Core of a keyed drill chuck for 1 to 16 mm shanks; 5,000 a year. Positions are in mm behind its front face.
- Guides three jaws, 10.96 mm rods at 120°, leaning 15° outward to the rear, axes 4.2 mm from the centre at the front face. Play at most 0.05 mm. Each presses outward with 3.5 kN.
- Stops the jaws' tails at 71.5.
- Holds a split nut, 35.05 to 44.95, bore 31 mm at the front, outside 50 mm. It pushes rearward with up to 8.1 kN.
- Carries a turning sleeve: bore 40.5 mm from 29 to 35, and 53 mm at 71.5 to 73.5.
- Takes a key pilot, 7.9 x 8 mm, square to the axis at 22, in three places. The key's teeth load it with 1.4 kN, 8 mm from the pilot's middle.
- Shanks enter to 35.4.
- Rear: JT6 arbor, 17.17 to 15.85 mm over 25.4 mm, removable. Rear end within 92.

The jaws, nut and key all rub on this piece, while its core takes shocks. I choose 16MnCr5, turned from bar, case hardened and ground.

- The 11 mm jaw bores are drilled slightly under size while the nose is solid. The 17 x 36 mm tool bore and the groove follow. The jaw bores are honed to size only after hardening, which warps them: their 0.04 mm of play leaves just 0.01 mm to spare.
- The nose is 40.3 mm. The bores reach 19.3 mm radius at the groove, so 0.9 mm of wall remains: thin, but closed.
- The groove is 10 mm wide with a 29 mm core, which clears the nut's bore by 1 mm a side.
- The 49 mm thrust shoulder has a rear face square to the jaw bores, so the drill leaves it evenly.
- Behind it a 24 mm waist lets the jaws pass outside the socket. A 52.8 mm flange stops their tails and carries the sleeve.
- The key holes sit midway between the jaw bores. The pilot's edge pressure is about 240 N/mm², which the hard case takes.
- The socket's cone is 27 mm deep, with a 3 mm undercut beyond it, so the arbor bears only on its cone. A 6 mm hole through the web admits a drift.

The part in build123d (millimetres):

```python
"""Body."""

from math import cos, radians, tan
from build123d import *

def slope(angle):
    return tan(radians(angle))


TURN_PLAY = 0.2  # sleeve on nose and flange
EDGE = 0.5  # broken edges
SLEEVE_REAR = 73.5
SLEEVE_BORE = 40.5
SKIRT_BORE = 53
JAWS = 3
NOSE_D = SLEEVE_BORE - TURN_PLAY
NOSE_CHAMFER, NOSE_ANGLE = 6, 30
TOOL_BORE = 17
TOOL_DEPTH, KNOCK_OUT = 36, 6  # a drift through the web drives the arbor out
JAW_BORE, JAW_OFFSET = 11, 4.2  # offset: from the axis, at the nose face
LEAN = 15
KEY_HOLE, KEY_SINK, KEY_Z = 8, 10, 22
KEY_DEPTH = 8
GROOVE_D, GROOVE_FRONT, GROOVE_REAR, GROOVE_FILLET = 29, 35, 45, 0.8
THRUST_D, THRUST_REAR, WAIST_D = 49, 49, 24
FLANGE_D, FLANGE_FRONT = SKIRT_BORE - TURN_PLAY, 71.5
BOSS_D, BOSS_Z, BODY_LENGTH = 25, 80, 83
SOCKET_DEPTH, SOCKET_PILOT = 27, 15
UNDERCUT_D, UNDERCUT_WIDTH = 16.5, 3  # lets the grinding wheel run out of the socket
DRILL_POINT = 118
JT6_LARGE, JT6_SMALL, JT6_LENGTH = 17.17, 15.85, 25.4
WAIST_FRONT = THRUST_REAR + (THRUST_D - WAIST_D) / 2 * slope(LEAN)
JAW_BORE_DEPTH = WAIST_FRONT / cos(radians(LEAN)) + JAW_BORE / 2
JT6_TAPER = (JT6_LARGE - JT6_SMALL) / JT6_LENGTH
SOCKET_FLOOR = BODY_LENGTH - SOCKET_DEPTH


def jt6_r(z):
    return (JT6_LARGE - (BODY_LENGTH - z) * JT6_TAPER) / 2


def drilled(d, depth):
    """Half section of a drilled hole, with the drill's point."""
    return [(0, 0), (d / 2, 0), (d / 2, depth), (0, depth + d / 2 / slope(DRILL_POINT / 2))]


def turned(outline, mode=Mode.ADD):
    """Revolves an (r, z) outline about z."""
    return revolve(Plane.XZ * Face(Wire.make_polygon(outline)), Axis.Z, mode=mode)


BODY_OUTLINE = [
    (NOSE_D / 2 - NOSE_CHAMFER * slope(NOSE_ANGLE), 0), (NOSE_D / 2, NOSE_CHAMFER), (NOSE_D / 2, GROOVE_FRONT),
    (GROOVE_D / 2, GROOVE_FRONT), (GROOVE_D / 2, GROOVE_REAR), (THRUST_D / 2, GROOVE_REAR), (THRUST_D / 2, THRUST_REAR),
    (WAIST_D / 2, WAIST_FRONT), (WAIST_D / 2, FLANGE_FRONT), (FLANGE_D / 2, FLANGE_FRONT), (FLANGE_D / 2, SLEEVE_REAR),
    (BOSS_D / 2, BOSS_Z), (BOSS_D / 2, BODY_LENGTH - EDGE), (BOSS_D / 2 - EDGE, BODY_LENGTH)]
SOCKET_OUTLINE = [(jt6_r(BODY_LENGTH), BODY_LENGTH), (jt6_r(SOCKET_FLOOR), SOCKET_FLOOR)]

with BuildPart() as body:
    turned([(0, 0), *BODY_OUTLINE, (0, BODY_LENGTH)])
    fillet(body.edges().filter_by(GeomType.CIRCLE).filter_by(lambda edge: round(2 * edge.radius, 1) in (GROOVE_D, WAIST_D)), GROOVE_FILLET)
    turned(drilled(TOOL_BORE, TOOL_DEPTH), Mode.SUBTRACT)
    Hole(KNOCK_OUT / 2)
    # JT6 socket, with an undercut at its floor
    turned([(0, BODY_LENGTH), *SOCKET_OUTLINE, (0, SOCKET_FLOOR)], Mode.SUBTRACT)
    turned([(r, BODY_LENGTH - z) for r, z in drilled(SOCKET_PILOT, SOCKET_DEPTH + UNDERCUT_WIDTH)], Mode.SUBTRACT)
    with Locations((0, 0, SOCKET_FLOOR - UNDERCUT_WIDTH / 2)):
        Cylinder(UNDERCUT_D / 2, UNDERCUT_WIDTH, mode=Mode.SUBTRACT)
    with PolarLocations(JAW_OFFSET, JAWS), Locations(Rot(0, LEAN, 0)), Locations((0, 0, -JAW_BORE / 2)):
        Cylinder(JAW_BORE / 2, JAW_BORE_DEPTH + JAW_BORE / 2, align=(Align.CENTER, Align.CENTER, Align.MIN), mode=Mode.SUBTRACT)
    with PolarLocations(NOSE_D / 2, JAWS, start_angle=180 / JAWS), Locations(Location((0, 0, KEY_Z), (0, 90, 0))):
        CounterSinkHole(KEY_HOLE / 2, KEY_SINK / 2, KEY_DEPTH, counter_sink_angle=90)
        with Locations((0, 0, -KEY_DEPTH)):
            Cone(0, KEY_HOLE / 2, KEY_HOLE / 2 / slope(DRILL_POINT / 2), align=(Align.CENTER, Align.CENTER, Align.MAX), mode=Mode.SUBTRACT)

result = body.part
```
